- Moving half of the fold in a drone's arm; it joins the outer tube to the hinge. Datum: fold face, x outward on the arm's axis, y sideways.
- Hinge: vertical M6 bolt at (0, 29) between ears 32 mm apart.
- The fixed half ends at x = -0.3, but sends a half shell (bore 35) along the y < 0 side to x = 52. Its parting plane is tilted 1°, and its end corners at that plane are bevelled 2.5 mm.
- A hand-turned sleeve closes over both halves: cone 43.2 mm at x = 26 to 40 mm at x = 52, then one internal thread ridge, 6 mm pitch, 35.9 mm inside a 39.3 mm bore, at x = 69 to 74. It backs off 28 mm and needs 4 mm of take-up. Its bore is wider ahead of the thread, 39.9 mm at x = 59. A 36 x 2 O-ring must brake it.
- Carbon tube, 30 x 27 mm, starts at x = 57 and has a vertical 4 mm hole through it at x = 104.
- Three leads pass inside, the largest 4.4 mm.
- Load: 110 N upward at x = 382. Outdoors. 12,000 a year.

The hinge face carries 110 x 382 mm = 42 N m. The shape combines a hinge, half a cone, a coarse thread and a tube socket, so I mould it in PA6-GF30, parted through the axis so that the two halves form the thread.

A half shell on the y > 0 side completes the fixed half's cone. The corner at its root is rounded to 2.5 mm, as a sharp one there would raise the stress. The hinge lug is a box 31.6 mm high, filling the ears, cored from above and below to a 3 mm web, which keeps its side walls to about 4 mm.

The thread is 39 x 6 mm with 5.5 turns from x = 65.5, which covers both travel and take-up. A groove at x = 58 holds the O-ring 0.3 mm proud of the sleeve's bore.

The tube sits 54 mm deep. The socket widens from 30.1 to 31.2 mm for draft, so it is bonded in a jig with gap-filling epoxy and cross-pinned. A 26 mm bore passes the leads.

CAD program (build123d, mm):

```python
"""Outer knuckle."""

from math import ceil, cos, radians, sin, tan
from build123d import *

DRAFT = 0.6
GLUE_PLAY = 0.2
PIVOT_Y = 29
KNUCKLE_GAP = 0.3
EAR_Z = 16
BARREL_D = 13.4
PIVOT_HOLE = 6.1
RIB = 3
WEB_L = 20
LUG_WALL = 4.5
LUG_FACE, LUG_FOOT, LUG_RIM = 0.5, 8, 3.5  # the hinge lug is a box as high as its barrel, cored from both sides down to a web
LUG_PLAN = [(LUG_FACE, LUG_FOOT), (WEB_L, LUG_FOOT), (WEB_L, 19), (4.2, PIVOT_Y + 4.8), (LUG_FACE, PIVOT_Y + 4.8)]
LUG_POCKET = [(LUG_FACE + LUG_WALL, LUG_FOOT), (WEB_L - LUG_RIM, LUG_FOOT), (WEB_L - LUG_RIM, 17.5), (LUG_FACE + LUG_WALL, PIVOT_Y - 0.7)]
TONGUE_L, TONGUE_D, TONGUE_BORE, CONE_X, CONE, SCARF, SCARF_ROOT = 52, 40, 35, 25, 3.5, 1, 2.5
LOCK_D = 39
LOCK_PITCH = 6
LOCK_SHOULDER = 55
LOCK_LAND = 62
LOCK_FROM = 65.5
LOCK_TURNS = 5.5
LOCK_ROOT = 35.4
LOCK_CREST = 1.8
LOCK_FLANK = 30
LOCK_GROOVE_X = 58
LOCK_GROOVE_W = 2.7
LOCK_GROOVE_D = 36.5
TAIL_X = 111
TUBE_SEAT = 57
WIRE_BORE = 26
TUBE_PIN_X = 104
TUBE_PIN = 4
TUBE_D = 30
UP = (Align.CENTER, Align.CENTER, Align.MIN)


def slope(length, angle):
    return length * tan(radians(angle))


def turned(profile, axis=Axis.Z):
    """A solid of revolution from (radius, height) corners; about X, from (length, radius) corners."""
    with BuildPart() as part:
        with BuildSketch(Plane.XZ):
            with BuildLine():
                Polyline(*profile, close=True)
            make_face()
        revolve(axis=axis)
    return part.part


def helical(profile, pitch, turns):
    """(radius, height) corners, swept up a right-handed helix about Z."""
    with BuildPart() as part:
        with BuildLine() as path:
            for turn in range(ceil(turns)):
                Helix(pitch, pitch * min(turns - turn, 1), profile[0][0], center=(0, 0, profile[0][1] + turn * pitch))
        with BuildSketch(Plane.XZ):
            with BuildLine():
                Polyline(*profile, close=True)
            make_face()
        sweep(path=path.line, is_frenet=True)
    return part.part


def thread_ridge(root_d, crest_d, crest, start, pitch, turns):
    """The ridge of a moulded thread, outside or inside, with its foot in the wall."""
    foot = root_d / 2 + (0.3 if root_d > crest_d else -0.3)
    half = crest / 2 + slope(abs(crest_d / 2 - foot), LOCK_FLANK)
    return helical([(foot, start - half), (crest_d / 2, start - crest / 2), (crest_d / 2, start + crest / 2), (foot, start + half)], pitch, turns)


def cone_radius(x):
    """The outside of the two half shells that the sleeve draws together."""
    return TONGUE_D / 2 + slope(TONGUE_L - max(x, CONE_X), CONE) + slope(max(CONE_X - x, 0), DRAFT)


SCARF_PLANE = Plane(origin=(TONGUE_L / 2, 0, 0), z_dir=(sin(radians(SCARF)), cos(radians(SCARF)), 0))


def outer_knuckle_form():
    """The tube is bonded against its seat with gap-filling epoxy, in a jig, and cross-pinned. The thread runs on past the locked sleeve, which can take up 4 mm."""
    full, high = TONGUE_L + KNUCKLE_GAP, EAR_Z - 0.2
    r, socket, groove_end = LOCK_D / 2, (TUBE_D + GLUE_PLAY / 2) / 2, LOCK_GROOVE_X + LOCK_GROOVE_W
    with BuildPart() as gap:
        Box(2 * full, 60, 60)
        split(bisect_by=SCARF_PLANE, keep=Keep.BOTTOM)
        fillet(gap.edges().filter_by(Axis.Z).sort_by_distance((full, 0, 0))[0], SCARF_ROOT)
    with BuildPart() as lug:
        with BuildSketch():
            Polygon(*LUG_PLAN, align=None)
        extrude(amount=high, taper=DRAFT)
        with BuildSketch(Plane.XY.offset(RIB / 2)) as pocket:
            Polygon(*LUG_POCKET, align=None)
            fillet(pocket.vertices(), RIB / 2)
        extrude(amount=high, taper=-DRAFT, mode=Mode.SUBTRACT)
        with Locations((0, PIVOT_Y)):
            Cone(BARREL_D / 2, BARREL_D / 2 - slope(high, 1), high, align=UP)
        mirror(about=Plane.XY)
    with BuildPart() as part:
        add(turned([(0, 0), (0, cone_radius(0)), (CONE_X, cone_radius(CONE_X)), (TONGUE_L, TONGUE_D / 2), (LOCK_SHOULDER, r),
                    (LOCK_GROOVE_X - 0.1, r), (LOCK_GROOVE_X, LOCK_GROOVE_D / 2), (groove_end, LOCK_GROOVE_D / 2), (groove_end + 0.1, r),
                    (LOCK_LAND, r), (LOCK_LAND + 0.3, LOCK_ROOT / 2), (TAIL_X, LOCK_ROOT / 2), (TAIL_X, 0)], Axis.X), rotation=(45, 0, 0))
        add(thread_ridge(LOCK_ROOT, LOCK_D, LOCK_CREST, LOCK_FROM, LOCK_PITCH, LOCK_TURNS), rotation=(0, 90, 0))
        add(lug.part)
        add(gap.part, mode=Mode.SUBTRACT)
        add(turned([(0, 0), (0, TONGUE_BORE / 2), (full, TONGUE_BORE / 2 - slope(full, DRAFT)), (full, WIRE_BORE / 2), (TUBE_SEAT, WIRE_BORE / 2 + 0.1),
                    (TUBE_SEAT, socket), (TAIL_X, socket + slope(TAIL_X - TUBE_SEAT, DRAFT)), (TAIL_X, 0)], Axis.X), rotation=(45, 0, 0), mode=Mode.SUBTRACT)
    return part.part


with BuildPart() as part:
    add(outer_knuckle_form())
    for spot, d in (((0, PIVOT_Y), PIVOT_HOLE), ((TUBE_PIN_X, 0), TUBE_PIN)):
        with Locations(spot):
            Hole(d / 2)

result = part.part
```
